Datum: end face of a linear module's body, x toward the motor; heights from its mounting face, sides from its centre.
- Holds a ball screw's thrust bearings, 1,020 N either way; 200 a year.
- Body: 135 wide; M5 threads at ±59, heights 7 and 32; 4 mm dowels at ±45, height 4.5.
- Screw: 16 mm, axis height 44. Bearing pair: 28 mm outside, from x = 4 to 20; touch it only outside 25 mm diameter.
- Retainer: 3.7 mm nose, flange 0.7 off this part; four M3 on 36.
- Coupling housing: 64 square on the axis, four M4 at ±27 across, ±14 high.
- Buffers: M4 at ±33.5, height 51.
- Sealing band, 0.15 thick at height 65: clamp 1.5 thick, x = 4 to 13, M3 button screws at ±36. A cap sweeps over it to x = 11.
- Tray, on the minus side only, over x = 0 to 5: underside at 42, outside 53. Its wall lies against the block's side at 67.5, and the bend between them has a 2 mm inside radius.
- Connector plate: M4 at +45, heights 26, 40, 56. Earth: M4 at −45, height 20.

The bearings end at x = 20 and the retainer's nose needs 3 mm of seat beyond them, so the block is 23 mm thick. It is milled from 6061 plate, and the 28 mm seat is bored from the motor side.

The outer ring rests on a shoulder between 25 and 28 mm diameter. A 1 mm relief inside it keeps the inner ring free. The 4 mm behind the ring sees 1,020/(π × 28 × 4) = 2.9 MPa.

Band, clamp and button heads stack to 3.3 mm, so the top is cut down to 61.7 and nothing stands above 65 in the cap's way. The cut stops at x = 20, 9 mm past the cap's end. The 3 mm wall left there rises to 76 and closes the housing's face.

The outer shoulders stop at 41, 1 mm under the tray's flat. On the minus side a square outer edge would still run into the tray's bend: it would lie √(2² + 1²) = 2.24 mm from the centre of the 2 mm radius, 0.24 mm too far. That edge therefore has a 1.5 mm chamfer, which starts at height 39.5, 0.5 mm below the bend, and clears it. One dowel enters a round hole and the other a 6 mm slot, so their spacing need not be exact.

The model, in CadQuery:

```python
"""X bearing block."""

import math
import cadquery as cq

PITCH = {3: 0.5, 4: 0.7}
CLEARANCE = {5: 5.5}
COUNTERBORE = {5: 9.5}
DRILL_POINT = 140
DOWEL, DOWEL_LENGTH, DOWEL_PILOT = 4, 10, 3.8
DOWEL_SLOT = 6  # length of the oblong hole that takes the second dowel of a pair
LEAD_IN = 0.5  # chamfer on seats and spigots
BEARING_SINK = 3
BEARING_RELIEF = 1  # the seat's floor touches the outer ring only
CLAMP_W = 9
BAND_DIP_DEPTH, BAND_DIP_LENGTH = 3.3, 4  # at the motor end the clamp lies sunk, so that the cap runs over it

# screw
way, bearing, bearing_w, shoulder_d = 20, 28, 8, 25
retainer_circle = 36

# block
width, wall, floor, cover, top, axis = 135, 40, 9, 52, 65, 44
block, step, square = 23, 20, 64
ties, tie_thread = (27, 14), 11
end_bolt, end_v, end_w, end_sink = 5, 59, (7, 32), 8.5
dowel_v, clamp_v = 45, 36
buffer_v, buffer_w = 33.5, 51
earth_base = (-45, 20)
panel_screw_y, panel_screw_z, panel_earth_z = 45, (40, 56), 26

shoulder = wall + 1
ledge = top - BAND_DIP_DEPTH
height = axis + square / 2
bearing_depth = 2 * bearing_w + BEARING_SINK


def drill(size, depth, core, reach):
    """A stepped hole with a drill point, down from the origin."""
    tip = core / 2 / math.tan(math.radians(DRILL_POINT / 2))
    return (
        cq.Workplane("XZ")
        .polyline([(0, 0), (size / 2, 0), (size / 2, -depth), (core / 2, -depth), (core / 2, -reach), (0, -reach - tip)])
        .close()
        .revolve(360, (0, 0, 0), (0, 1, 0))
        .val()
    )


def tapped(plane, size, points, depth):
    tool = drill(size, depth, size - PITCH[size], depth + 3 * PITCH[size])
    return plane.pushPoints(points).eachpoint(lambda loc: tool.moved(loc), True)


def dowelled(plane, points, depth=DOWEL_LENGTH / 2 + 1, spare=1):
    tool = drill(DOWEL, depth, DOWEL_PILOT, depth + spare)
    return plane.pushPoints(points).eachpoint(lambda loc: tool.moved(loc), True)


fore = cq.Workplane("YZ", origin=(block, 0, 0))  # local (y, z)
aft = cq.Workplane("ZY")  # local (z, y)
bore = cq.Workplane("YZ", origin=(block, 0, axis))
band = cq.Workplane("XY", origin=(0, 0, ledge))

part = (
    cq.Workplane("YZ")
    .polyline([
        (-width / 2, 0), (width / 2, 0), (width / 2, shoulder), (cover, shoulder),
        (cover, top), (square / 2, top), (square / 2, height), (-square / 2, height),
        (-square / 2, top), (-cover, top), (-cover, shoulder), (-width / 2, shoulder),
    ])
    .close()
    .extrude(block)
    .edges("|X").edges("<Y").edges(">Z").chamfer(1.5)  # clears the bend in the tray
)
part = part.cut(band.rect(2 * step, 2 * width).extrude(height))

# bearing seat, with a lead-in at its mouth
part = (
    part.copyWorkplane(bore).hole(way)
    .copyWorkplane(bore).circle(shoulder_d / 2).cutBlind(-(bearing_depth + BEARING_RELIEF))
    .copyWorkplane(bore).circle(bearing / 2).cutBlind(-bearing_depth)
    .faces(">X").edges("%CIRCLE").chamfer(LEAD_IN)
)

# body screws
part = (
    part.copyWorkplane(fore)
    .pushPoints([(s * end_v, w) for s in (1, -1) for w in end_w])
    .cboreHole(CLEARANCE[end_bolt], COUNTERBORE[end_bolt], end_sink)
)

# a round hole places the piece, and a slot clocks it whatever the dowels' distance
part = part.cut(dowelled(aft, [(floor / 2, dowel_v)]))
part = (
    part.copyWorkplane(aft)
    .pushPoints([(floor / 2, -dowel_v)])
    .slot2D(DOWEL_SLOT, DOWEL, 90)
    .cutBlind(-(DOWEL_LENGTH / 2 + 1))
)

# retainer, ties, clamp, buffers, earth and panel
retainer = [
    (retainer_circle / 2 * math.cos(math.radians(a)), retainer_circle / 2 * math.sin(math.radians(a)))
    for a in (45, 135, 225, 315)
]
corners = [(s * ties[0], t * ties[1]) for s in (1, -1) for t in (1, -1)]
part = (
    part.cut(tapped(bore, 3, retainer, 7))
    .cut(tapped(bore, 4, corners, tie_thread))
    .cut(tapped(band, 3, [(BAND_DIP_LENGTH + CLAMP_W / 2, s * clamp_v) for s in (1, -1)], 5.5))
    .cut(tapped(aft, 4, [(buffer_w, s * buffer_v) for s in (1, -1)], 9.5))
    .cut(tapped(fore, 4, [earth_base], 9.5))
    .cut(tapped(fore, 4, [(panel_screw_y, z) for z in (*panel_screw_z, panel_earth_z)], 9.5))
)

result = part
```
